- One of ten plates in a pole's arc chute. Together they draw in, split and cool the arc of a 660 V breaker, up to 35 kA at 400 V.
- Datum: the chute's centre plane and the lower edge of its side walls.
- Side walls: insulating sheet 2.5 mm thick, inner faces 50.6 mm apart. For each plate every wall has two slots, 7.2 mm high and 2.2 mm wide, centred at heights 12 and 32 mm; the plates follow at 5.5 mm pitch.
- The plates must hold the walls together. Screw pillars stand 1.9 mm outside them, and in the outer poles the case's side wall comes within 1.3 mm.
- A contact arm 8 mm thick swings through most of the plates on the centre plane, entering from below; its end reaches a height of 24 to 26 mm.
- An insulating grid lies above, at 45 mm.
- 180,000 a year, thirty per breaker.

An arc is drawn toward iron, so the plate is steel, with a notch that lets the contact arm through and leads the arc upward. The notch is 24 mm wide at its mouth and 16 mm along most of the arm's path, which leaves 4 mm on each side. Above that it tapers to 3 mm. Another 8 mm of steel closes it at the top, so the arc meets a complete plate there.

At 2 mm thick and 5.5 mm pitch, the gaps between plates are 3.5 mm. The plate ends 4 mm below the grid.

Two tabs on each side, 7 mm wide, pass through the wall slots. Staking spreads their ends to 8.2 mm, wider than the 7.2 mm slots, so the plates tie the chute together without other fixings. The heads stand out by 0.7 mm.

At 180,000 a year a flat blank of DC01 from a press tool is the obvious choice. Zinc plating protects it from rust.

CAD program (CadQuery, mm):

```python
"""Arc plate. The chute's centre plane is x = 0, and the lower edge of its side walls y = 250."""

import cadquery as cq

SIDES = (-1, 1)
CHUTE_HALF = 25.3
CHUTE_WALL = 2.5
PLATE_T = 2
PLATE_Z = (254, 291)
PLATE_TABS, TAB, TAB_OUT, TAB_SPLAY = (262, 282), 7, 0.7, 0.6


def both_sides(half):
    """A whole outline from its right half."""
    return [*half, *[(-c[0], *c[1:]) for c in reversed(half)]]


TAB_END = CHUTE_HALF + CHUTE_WALL + TAB_OUT
WALL_OUT = CHUTE_HALF + CHUTE_WALL
STAKED_TAB = [(CHUTE_HALF, TAB / 2, 0), (WALL_OUT, TAB / 2, 0), (WALL_OUT, TAB / 2 + TAB_SPLAY, 0), (TAB_END, TAB / 2 + TAB_SPLAY, 0.3)]  # one half
tabs = lambda places, half: [(x, p + s * w, r) for p in places for s in SIDES for x, w, r in half[::-s]]
arc_plate_outline = lambda tab: both_sides([(1.5, 283, 1), (8, 274, 4), (8, 259, 2), (12, PLATE_Z[0], 2), (CHUTE_HALF, PLATE_Z[0], 1), *tabs(PLATE_TABS, tab), (CHUTE_HALF, PLATE_Z[1], 1)])

outline = arc_plate_outline(STAKED_TAB)

plate = cq.Workplane("XY").polyline([(x, y) for x, y, r in outline]).close().extrude(PLATE_T)
for x, y, r in outline:
    if r:
        plate = plate.edges(cq.selectors.NearestToPointSelector((x, y, PLATE_T / 2))).fillet(r)

result = plate
```
